Middle plate of a miniature diaphragm pump: it forms the air chamber and half of each flap valve. Origin at the centre of its underside, z up.

Below: a 21 x 19 mm frame clamps a diaphragm that is free inside 14.4 mm. At mid stroke the moving 8 mm clamp plate tops out at z 0.5, and a 3 mm screw head on it at z 1.83. Both travel 0.75 mm either way and tilt by 4.4°.

Above: a flat head, and between the two a silicone sheet, 14.8 x 7.2 x 0.5 mm with round ends, centred at y 3. It has 0.15 mm beads on top. Its 3.2 mm flaps lie at x ±3.8. The inlet flap, at -x, opens down into this plate; the outlet flap shuts on it.

Four 1.6 mm screws pass through on a 16 x 13 mm grid. Pressure reaches 0.3 bar. 30,000 a year.

Little dead volume matters most here, because air left in the chamber only expands and shrinks. The ceiling therefore follows the moving parts: 1.8 mm high over the clamp plate, sloping to the diaphragm's edge, with a pocket 3 mm high for the screw head. At top of stroke that leaves 0.55 and 0.42 mm; just beside it, the clamp plate's tilt takes the first down to about 0.5 mm.

The sheet's pocket is 0.5 mm deep, the same as the sheet, so the head squeezes only the beads and the flaps carry no preload.

Under the inlet flap a well of 4.8 mm, 0.8 mm deep, gives it room to open. The 1.6 mm hole in the well is offset by 1.5 mm, so it reaches 0.7 mm past the flap's edge and can't be covered. The outlet hole, also 1.6 mm, is central, and its flap overlaps it by 0.8 mm.

PBT-GF30, injection moulded, keeps the seats flat. The plate is 4.3 mm thick, with 1.8 mm screw holes.

The part in build123d (millimetres):

```python
"""Chamber plate. Here z counts from the pump motor's axis, so the underside lies at z 10.5, not at 0."""

from build123d import *

DRAFT = 0.6
DUCT_W = 1.6
PUMP_SIZE = (21, 19)
PUMP_SCREWS = (16, 13)
CHAMBER_Z = 10.5
HEAD_Z = 14.8
FREE_D = 14.4
CLAMP_D = 8
FLAP_X = 3.8
FLAP_Y = 3
FLAP_ROOM = 4.8
SHEET = (14.8, 7.2)
SHEET_T = 0.5
SHEET_Z = HEAD_Z - SHEET_T
BELOW, ABOVE = ((Align.CENTER, Align.CENTER, end) for end in (Align.MAX, Align.MIN))


def turned(*profile, about=Axis.Z):
    """A profile of (radius, height) about Z, or of (length, radius) about X."""
    with BuildPart() as part:
        with BuildSketch(Plane.XZ if about == Axis.Z else Plane.XY):
            Polygon(*profile, align=None)
        revolve(axis=about)
    return part.part


def pump_plate(z0, z1, hole):
    with BuildPart() as plate:
        with BuildSketch(Plane.XY.offset(z0)):
            RectangleRounded(*PUMP_SIZE, 2.5)
        extrude(amount=z1 - z0, taper=DRAFT)
        with GridLocations(*PUMP_SCREWS, 2, 2):
            Hole(hole / 2, 20)
    return plate.part


with BuildPart() as plate:
    add(pump_plate(CHAMBER_Z, HEAD_Z, 1.8))
    add(turned((0, CHAMBER_Z), (FREE_D / 2, CHAMBER_Z), (CLAMP_D / 2 + 0.7, CHAMBER_Z + 1.8), (2.2, CHAMBER_Z + 1.8), (1.7, CHAMBER_Z + 3), (0, CHAMBER_Z + 3)), mode=Mode.SUBTRACT)
    with BuildSketch(Plane.XY.offset(SHEET_Z)), Locations((0, FLAP_Y)):
        SlotOverall(*(size + 0.3 for size in SHEET))
    extrude(amount=1, mode=Mode.SUBTRACT)
    with Locations((-FLAP_X, FLAP_Y, SHEET_Z)):  # the inlet flap opens into this
        Cylinder(FLAP_ROOM / 2, 0.8, align=BELOW, mode=Mode.SUBTRACT)
    with Locations((-FLAP_X, FLAP_Y - 1.5, SHEET_Z), (FLAP_X, FLAP_Y, SHEET_Z)):
        Hole(DUCT_W / 2)

result = plate.part
```
